A solar panel stands on two short posts above a rover's deck. You design the post.

Datum: the seat in the lower fitting. Both fittings have round sockets of 22.3 mm bore. The lower one grips the first 20 mm of the post. The upper one seats on its top, 100 mm above the datum. One M4 screw holds each end: from behind at 14 mm, and from the front at 86 mm. The fittings have clearance holes, so the thread must be in the post. There is no access for a nut.

Wind and jolts push each post with up to 30 N, level, 177 mm above the datum. The fittings are taken off in the field, so the threads must last. It stands outdoors at -30 °C. Four a year.

The thread decides the wall here, not the load. I use 22 mm round tube with a 4 mm wall, which gives an M4 screw more than five turns. A thin tube would need an insert or a nut.

The worst bending is at the mouth of the lower socket: 30 N × 157 mm = 4.7 N m. The tube's section modulus is 874 mm³, so the stress is 5.4 MPa, very little for 6063-T6.

The post is 100 mm long, sawn square so that both ends seat. Each hole goes through one wall only, 14 mm from its end, and the two face opposite ways to suit the screws. They are drilled and tapped in a jig. Bare aluminium stands the weather, so the post needs no finish.

CAD program (CadQuery, mm):

```python
"""Stand post. The origin is its middle, 50 mm above the seat in the lower fitting; z points up and the front is -y."""

import cadquery as cq

BOTH = (1, -1)
BODY_H = 290
BODY_Z = 67
TOP_Z = BODY_Z + BODY_H
GASKET_GAP = 1
DECK_Z = TOP_Z + GASKET_GAP
TUBE_WALL = 4  # thick enough to be tapped M4
STAND_TUBE = 22
STAND_SCREW = 14
STAND_FOOT = (30, 60, 6)
TILT_Z = 492
STAND_SEAT = 28
STAND_L = TILT_Z - STAND_SEAT - DECK_Z - STAND_FOOT[2]


def make_stand_post():
    post = (
        cq.Workplane("XY")
        .circle(STAND_TUBE / 2)
        .circle(STAND_TUBE / 2 - TUBE_WALL)
        .extrude(STAND_L / 2, both=True)
    )
    for s in BOTH:
        screw = (
            cq.Workplane("XZ")
            .center(0, s * (STAND_L / 2 - STAND_SCREW))
            .circle(4 / 2)
            .extrude(s * STAND_TUBE)
        )
        post = post.cut(screw)
    return post


result = make_stand_post()
```
